Under the load deck of a transport robot run two lengthwise steel beams. Four of these parts tie them together and support the deck between them, so 800 are needed a year.

- The beams' inner faces are 370 mm apart. The beams are 30 mm high, and their tops touch the deck's underside.
- Worst load: the whole payload, 1,960 N, set down on the middle of one part. The deck should not sag visibly.
- A battery's top lies 52 mm below the deck's underside. Two of the parts press a foam pad, 100 x 20 mm, onto it and need a flat underside there.
- The frame is permanently joined and then painted in an oven.
- The deck lifts off by hand, so mass counts.

Square tube suits a beam that needs a flat top for the deck and a flat underside for the foam. I use S235 tube, 30 x 30 x 2 mm, sawn square to 370 mm and welded between the beams. Its height matches theirs, so the deck lies on all of them, and 22 mm stays free above the battery.

With 1,960 N in the middle, the moment is 1,960 × 370 / 4 = 181 N m. That gives about 105 MPa in the tube at its vent hole, against a yield of 235, and a sag of about 0.35 mm. A solid bar would add several times the mass to a lid that people lift.

The welds close both ends. A 3.2 mm hole in the middle of the underside therefore lets hot air out during welding and in the paint oven.

The model, in build123d:

```python
"""Cross member."""

"""Square tube along x about its middle; holes (x, diameter, side) run along z, through the "top" or the "bottom" wall."""

from build123d import *

TUBE = 30
TUBE_WALL = 2
TUBE_R = 3
BEAM_X = 200
ON = (Align.CENTER, Align.CENTER, Align.MIN)
UNDER = (Align.CENTER, Align.CENTER, Align.MAX)
length = 2 * BEAM_X - TUBE
holes = [(0, 3.2, "bottom")]
wall = TUBE_WALL

with BuildPart() as piece:
    with BuildSketch(Plane.YZ):
        RectangleRounded(TUBE, TUBE, wall + TUBE_R - TUBE_WALL)
        RectangleRounded(TUBE - 2 * wall, TUBE - 2 * wall, TUBE_R - TUBE_WALL, mode=Mode.SUBTRACT)
    extrude(amount=length / 2, both=True)
    for x, d, side in holes:
        with Locations((x, 0, 0)):
            Cylinder(d / 2, TUBE, align={"top": ON, "bottom": UNDER}[side], mode=Mode.SUBTRACT)

result = piece.part
```
